Along a bottle lane runs a soft plastic guide strip, 1,178 mm long, 30 mm high and 5 mm thick, and this part backs it so that the lane stays straight. Count from the strip's downstream end; every screw is M5 and sits at mid-height. A block on the conveyor holds the guide at 13 mm and a clamp arm at 1,093 mm. From 153 to 1,080 mm a 12 mm stiffener lies behind, fastened at 168 mm and then every 140 mm up to 1,008 mm. A slanting guide on the lane side is screwed on from behind at 1,048 and 1,066 mm. Queued bottles press sideways with about 4 N each, and splashes of product are wiped off. Production is 40 machines a year, with one piece in each.

The stiffener covers the long middle, but neither the block nor the arm holds it, so this bar has to carry the queue's push from it to both, and tie the layers together. The longest stretch without the stiffener is 140 mm, from the block to where the stiffener begins.

A flat bar of 30 x 5 mm has a second moment of 312 mm⁴. Fifteen bottles of 69.5 mm fit between the block and the arm and press with 60 N, at most half of it at each end. Over that stretch 30 N give at most 30 x 140 = 4,200 N mm, or 34 MPa, far below the 170 MPa at which 6063-T6 yields, so 5 mm is strong enough.

But held at those two ends alone, the lane would not stay straight. Bar and stiffener together have 312 + 4,320 = 4,632 mm⁴, and over the 1,080 mm between the block and the arm they would bow by up to 5 x 60 x 1,080³ / (384 x 69,000 x 4,632) = 3.1 mm; the stretch without the stiffener would add about 0.5 mm. So the bar has a twelfth 5.5 mm hole at 518 mm, for a second clamp arm that bears on the stiffener's back. Its M5 x 35 screw also passes through the strip and the stiffener: their designers are asked for 5.5 mm holes in line, countersunk in the strip, and the conveyor's designer for the arm. The longest span is then 575 mm, and its 32 N bow it by 5 x 32 x 575³ / (384 x 69,000 x 4,632) = 0.25 mm. The other span, of 505 mm, bows by 0.15 mm, and the stretch without the stiffener adds about 0.25 mm there, as the block takes 14 N instead of 30. That makes about 0.4 mm, so the bow stays under 0.5 mm.

It is as long and as high as the strip, which gives the plastic a backing right to both ends.

Stock 6063 bar needs only sawing to length and twelve 5.5 mm holes. They are all plain clearance holes, because the threads lie in the stiffener, the block, the arms and the slanting guide. Anodising keeps it clean under splashes.

The part in CadQuery (millimetres):

```python
"""Front guide bar, drawn lying flat: x runs from its downstream end, its height lies along y about the middle, and z runs from its back toward the lane."""

import cadquery as cq

CLEAR = {3: 3.4, 4: 4.5, 5: 5.5, 6: 6.6, 8: 9, 16: 17}  # ISO 273 holes
FACING_T = 5
FRONT_GUIDE_X = (112, 1290)
FRONT_GUIDE_H = 30
FRONT_BRACKETS = (630, 1205)  # the clamp arms; the first bears on the stiffener and halves the long span
STIFFENER_SCREWS = range(280, 1200, 140)
GATE_X = 125
WEDGE_SCREWS = (1160, 1178)


def span(ends):
    return ends[1] - ends[0]


def guide_spots(xs, start):
    return [(x - start, 0) for x in xs]


start = FRONT_GUIDE_X[0]
bar = (
    cq.Workplane("XY")
    .box(span(FRONT_GUIDE_X), FRONT_GUIDE_H, FACING_T, centered=(False, True, False))
    .faces(">Z")
    .workplane(origin=(0, 0, FACING_T))
    .pushPoints(guide_spots((GATE_X, *STIFFENER_SCREWS, *WEDGE_SCREWS, *FRONT_BRACKETS), start))
    .hole(CLEAR[5])
)

result = bar
```
